A swing actuator's steel jaw comes to rest against a fixed zinc stop. This part sits between them and softens the arrival.
- The stop's flank has a dovetail groove 6 mm wide at the mouth, 8 mm at the floor, 2.5 mm deep and 10 mm long, open at the front.
- The jaw must first touch 3.5 mm in front of the flank. It covers 15 mm radially, centred near the groove, and all but the last 1.5 mm of the groove's length.
- A turning disc passes 1.5 mm in front of the groove's open end.
- Steady load 530 N, at which the part may give 1 mm; blows of about 1.1 kN, up to four a second between two cushions.
- It must go in by hand and stay in without glue.
- -10 to +60 °C, some grease.
- 40,000 a year, two per actuator, both the same.

The part must be soft enough to spread a blow and tough enough to take it millions of times, so I choose polyurethane of 85 Shore A, injection moulded.

The pad is 10 x 10 mm and 3.5 mm thick. The jaw covers 8.5 mm of its length, so the steady pressure is 530/(10 x 8.5), about 6 MPa. I expect it to give about 0.7 mm there, which a test must confirm.

A dovetail on the back holds it. It is 0.2 mm larger than the groove on each side, so it grips when pushed in. A 0.4 mm chamfer on the leading end starts it. The disc in front is closer than the pad is long, so the pad cannot work its way out.

The section is the same along the whole length and symmetrical, so one moulding serves both flanks.

The model, in OpenSCAD:

```openscad
// Cushion. Pressed into its dovetail; the disc in front keeps it from working out.

$fn = 96;

PAD_W = 10;
PAD_T = 3.5;
PAD_L = 10;
PAD_NECK = 6;
PAD_FOOT = 8;
PAD_FOOT_T = 2.5;
PAD_GRIP = 0.2;
FILLET = 0.5;
CHAMFER = 0.4;
eps = 0.001;

module rounded(r) {
    offset(r = r) offset(delta = -r) children();
}

// A cushion's face lies on the x axis, with its two corners there rounded.
module face_section() {
    hull() {
        rounded(FILLET)
            translate([-PAD_W / 2, 0]) square([PAD_W, PAD_T]);
        translate([-PAD_W / 2, PAD_T / 2]) square([PAD_W, PAD_T / 2]);
    }
}

// Its dovetail points to +y; the flanks run on into the cushion to root it.
module dovetail_section(grow) {
    foot = PAD_FOOT / 2 + grow;
    root = PAD_NECK - PAD_FOOT / 2 + grow;
    rounded(FILLET)
        polygon([
            [root, PAD_T - PAD_FOOT_T],
            [foot, PAD_T + PAD_FOOT_T],
            [-foot, PAD_T + PAD_FOOT_T],
            [-root, PAD_T - PAD_FOOT_T]
        ]);
}

// Extrudes a convex section, chamfered around its lower end.
module chamfered_extrude(h, c) {
    hull() {
        linear_extrude(eps) offset(delta = -c) children();
        translate([0, 0, c]) linear_extrude(h - c) children();
    }
}

module pad() {
    union() {
        chamfered_extrude(PAD_L, CHAMFER) face_section();
        chamfered_extrude(PAD_L, CHAMFER) dovetail_section(PAD_GRIP);
    }
}

pad();
```
